An upright wall stands on each side of a stacker's drive wheel and holds up the shelf that carries the drive. Datum: depth from the bulkhead's face toward the drive end, height from the floor.

- Floor plate top: 38. Shelf underside: 313.
- A castor deck, 204 to 216 high, meets the outboard face.
- The skirt's inside is at depth 179, up to height 238. M5 screws hold it at heights 95 and 205.
- The front cover's inside is at depth 172, from height 240 up, with an M5 screw at 280.
- A safety scanner's beam, 148 high, crosses the wall between depths 142 and 145. Everything further out must be open to it.
- The wheel hatch's tongue crosses the wall behind the beam, at depths 135 to 140 and heights 112 to 158.
- The drive pushes up on each shelf with up to 3.5 kN, at depth 33 and 25 mm outboard of the wall's middle.
- A castor pushes up on the deck with 1.27 kN at its spring's stop, up to 125 mm outboard of the wall's middle.
- Quantity: 800 a year.

Everything this wall meets lies in its own plane or square to it, so a flat plate is enough. It is laser-cut from S355 and welded to bulkhead, floor, shelf and deck.

Strength does not set the thickness. In the wall's plane, 3.5 kN × 33 mm on a plate 275 mm high gives about 1 MPa. Sideways, 3.5 kN × 25 mm and 1.27 kN × 125 mm make 246 N m. If the 132 mm behind the notch took all of it, the 10 mm plate would see about 112 MPa, under a third of the steel's 355. The cover screws set it: an M5 thread in the edge of 10 mm plate keeps 2.5 mm of steel on each side. The three holes are tapped 12 mm deep.

The front edge steps from 179 mm behind the skirt to 172 mm behind the cover. It steps back again near the floor.

A notch 50 mm high and 47 mm deep opens the edge from height 110 to 160. Its floor lies at depth 132, 10 mm behind the beam. The corners are rounded to 6 mm. The hatch's tongue ends 3 mm short of the floor and clears the corners by 1 mm, so the notch can be neither shallower nor rounder.

The model, in OpenSCAD:

```openscad
// Web. x = 0 is the bulkhead's face, with depth toward -x; z = 0 is the floor. Constants ending in _X count from the fork face, which is at x = 157 here, behind the bulkhead.

$fn = 96;
eps = 0.01;

PITCH = 0.8;  // M5, ISO 261
GROUND = 26;  // under the base and the legs
SHEET = 2;  // every steel cover, and its inside bend radius
SKIRT_X = -338;
SKIRT_TOP = 238;
SLOT_Z = 135;
SLOT_H = 50;
SLOT_R = 6;
WEB_NOTCH = 47;
COVER_X = -332;
COVER_T = 3;
BASE_T = 12;
WALL_T = 10;
BASE_TOP = GROUND + BASE_T;
SHELF_TOP = 325;
WEB_SCREWS_Z = [95, 205];
COVER_FOOT_Z = 280;
RAIL_D = 94;
OUTER_X = -100;
WALL_X = OUTER_X - RAIL_D / 2 - WALL_T;

skirt = SKIRT_X + SHEET - WALL_X;
cover = COVER_X + COVER_T - WALL_X;
top = SHELF_TOP - BASE_T;

// A blind tapped hole down from z = 0 with its drill point, drilled three pitches deeper.
module blind(d, depth) {
    core = d - PITCH;
    end = depth + 3 * PITCH;
    rotate_extrude()
        polygon([
            [0, eps], [d / 2, eps], [d / 2, -depth], [core / 2, -depth],
            [core / 2, -end], [0, -end - core / 2 / tan(59)]
        ]);
}

module profile() {
    difference() {
        polygon([
            [0, BASE_TOP], [0, top], [cover, top], [cover, SKIRT_TOP],
            [skirt, SKIRT_TOP - 10], [skirt, 75], [cover, 65], [cover, BASE_TOP]
        ]);
        // the corner scanner looks across the front here
        translate([skirt, SLOT_Z])
            offset(r = SLOT_R)
                square([2 * (WEB_NOTCH - SLOT_R), SLOT_H - 2 * SLOT_R], center = true);
    }
}

module web() {
    difference() {
        rotate([90, 0, 0])
            linear_extrude(WALL_T, center = true)
                profile();
        for (z = WEB_SCREWS_Z)
            translate([skirt, 0, z])
                rotate([0, -90, 0])
                    blind(5, 12);
        translate([cover, 0, COVER_FOOT_Z])
            rotate([0, -90, 0])
                blind(5, 12);
    }
}

web();
```
